This box holds the mains and control parts on a fan unit's lid; 3,000 a year. Datum: centre of its floor's underside, y lengthwise. Room is 143 mm in x, 400 in y, 80 high. Through the lid come sockets at (-1, -149) and (-1, 91) needing 36 mm, a 10.5 mm screw head at (12, 146), and M4 earth studs at (36, -62) and (52, -139). The lid has holes for four 3.2 mm rivets, at x -37 and 35, y -166 and 166. Inside, three units stand on M4 pairs: (-36 and 10, -36), (-2 and 56, -89), (-6 and 58, 26). The negative-x face, at height 37, takes a 30 x 22 switch at y -102, a 22.2 conduit hole at y 1 and an M7 control bush at y 106, whose card has M3 screws at (y, z) 106, 51; 106, 23; 76, 33. Two M12 glands leave the opposite face at y 179, heights 21 and 49. The cover must come off for wiring.

An open tray lets the electrician reach everything from above, so I fold one from 1.5 mm 5052 aluminium, 142 x 392 mm and 72 mm high. All openings are laser cut in the flat blank, which costs little extra per hole.

The two short walls have 18 mm lips turned inward at the top. Each lip carries a 5.4 mm hole for a clinch nut, so two screws hold the cover. The long walls have no lips and leave the full width open.

In the floor, 36 mm holes go round the sockets and a 16 mm hole round the screw head, so the box lies flat on the lid. Four 3.3 mm rivet holes, two near each short wall, fix it. Six 4 mm holes take pressed-in studs for the units inside, while the two earth studs come through 4.5 mm holes and bond box and lid together.

The part in build123d (millimetres):

```python
"""Electrical box, built on the brief's datum.

Places on its floor and long walls are given in the fan unit's frame, where the datum lies at BOX_AT and height TOP.
"""

from build123d import *

SHEET, THICK = 1.5, 3  # the lid is walked on; every bend has an inside radius of one thickness
SEAM, RELIEF, PLAY = 0.2, 1, 0.5
RIVET_HOLE = 3.3
CLEAR = {3: 3.4, 4: 4.5, 5: 5.5, 6: 6.6}
STUD_HOLE, CLINCH_HOLE = 4, 5.4  # for M4 self-clinching studs and nuts
TOP = 238
POST_AT, CHANNEL_X, CHANNEL_RIVETS = (320, 240), 333, 72
BOX_W, BOX_L, BOX_H, BOX_AT, BOX_FLANGE = 142, 392, 72, (-332, 94), 18
COVER_SCREW_Y = BOX_L / 2 - 11
PANEL_Z, SWITCH_Y, CONDUIT_Y, KNOB_Y = 275, -8, 95, 200
SWITCH_CUT = (30, 22)
CONDUIT_D = 22.2  # for a 1/2 in conduit fitting
CARD_HOLES = [(0, 14), (0, -14), (-30, -4)]
BUSH_D = 7
BOX_RIVET_Y = (-72, 260)
SOCKETS = [(-333, -55), (-333, 185)]
SOCKET_ROOM = 36
GLAND_D, GLAND_Y, GLAND_Z = 12, 273, (259, 287)  # the bus comes in and goes on, apart from the mains
BLOCK_AT, FUSE_AT, TRANSFORMER_AT = (-345, 58), (-305, 5), (-306, 120)
BLOCK_FIX, FUSE_FIX, TRANSFORMER_FIX = 46, 58, 64
EARTHS = [(-296, 32), (-280, -45)]
BASE = (Align.CENTER, Align.CENTER, Align.MIN)


def corners(x, y):
    return [(x, y), (-x, y), (-x, -y), (x, -y)]


def rivet_pairs(x, *rows):
    return [(x + side * CHANNEL_RIVETS / 2, y) for y in rows for side in (-1, 1)]


BOX_RIVETS = rivet_pairs(-CHANNEL_X, *BOX_RIVET_Y)
FIXINGS = [(x + side * span / 2, y) for side in (-1, 1) for (x, y), span in
           [(BLOCK_AT, BLOCK_FIX), (FUSE_AT, FUSE_FIX), (TRANSFORMER_AT, TRANSFORMER_FIX)]]


def folded(points, t=SHEET, radius=None):
    """Section of folded sheet, which lies to the left of the line through the points."""
    with BuildSketch() as section:
        with BuildLine():
            Polyline(*points)
            offset(amount=t, side=Side.LEFT, kind=Kind.INTERSECTION)
        make_face()
        for before, corner, after in zip(points, map(Vector, points[1:]), points[2:]):
            turn = 1 if (corner - before).cross(Vector(after) - corner).Z > 0 else -1
            outside, inside = section.vertices().sort_by_distance(corner)[:2][::turn]
            fillet(inside, radius or t)
            fillet(section.vertices().sort_by_distance(outside)[0], (radius or t) + t)
    return section.sketch


def walls(width, height, lip=0, t=SHEET):
    """Section of two facing walls of a tray, with or without lips turned inward."""
    x = width / 2
    wall = folded([(x - 2 * t - RELIEF, 0), (x, 0), (x, height)] + ([(x - lip, height)] if lip else []), t)
    return wall + wall.mirror(Plane.YZ)


def tray_floor(length, width, t=SHEET):
    """Joins the walls by a floor, with a relief at each corner."""
    with Locations(*corners(length / 2, width / 2)):
        Box(*[2 * (2 * t + RELIEF)] * 3, mode=Mode.SUBTRACT)
    Box(length - 4 * t - 2 * RELIEF, width - 4 * t - 2 * RELIEF, t, align=BASE)


def pierce_wall(plane, places, d):
    """Holes through the one sheet that lies in the plane."""
    with Locations(*[plane.location * Pos(at) for at in places]):
        Cylinder(d / 2, 4 * THICK, mode=Mode.SUBTRACT)


floor = Plane((-BOX_AT[0], -BOX_AT[1], 0), x_dir=(1, 0, 0))
face = Plane((-BOX_W / 2, -BOX_AT[1], PANEL_Z - TOP), x_dir=(0, 1, 0), z_dir=(1, 0, 0))
with BuildPart() as box:
    extrude(Plane.XZ * walls(BOX_W, BOX_H - SHEET), BOX_L / 2 - SHEET - SEAM, both=True)
    extrude(Plane.YZ * walls(BOX_L, BOX_H, BOX_FLANGE), BOX_W / 2 - SHEET - SEAM, both=True)
    tray_floor(BOX_W, BOX_L)
    pierce_wall(floor, BOX_RIVETS, RIVET_HOLE)
    pierce_wall(floor, [(-POST_AT[0], POST_AT[1])], 16)  # clears the head of a post screw
    pierce_wall(floor, SOCKETS, SOCKET_ROOM)
    pierce_wall(floor, FIXINGS, STUD_HOLE)
    pierce_wall(floor, EARTHS, CLEAR[4])
    pierce_wall(Plane.XY.offset(BOX_H), [(0, -COVER_SCREW_Y), (0, COVER_SCREW_Y)], CLINCH_HOLE)
    pierce_wall(face.offset(BOX_W), [(GLAND_Y, z - PANEL_Z) for z in GLAND_Z], GLAND_D + 0.3)
    pierce_wall(face, [(CONDUIT_Y, 0)], CONDUIT_D)
    pierce_wall(face, [(KNOB_Y, 0)], BUSH_D + PLAY)
    pierce_wall(face, [(KNOB_Y + u, v) for u, v in CARD_HOLES], CLEAR[3])
    with BuildSketch(face), Locations((SWITCH_Y, 0)):
        Rectangle(*SWITCH_CUT)
    extrude(amount=SHEET, mode=Mode.SUBTRACT)

result = box.part
```
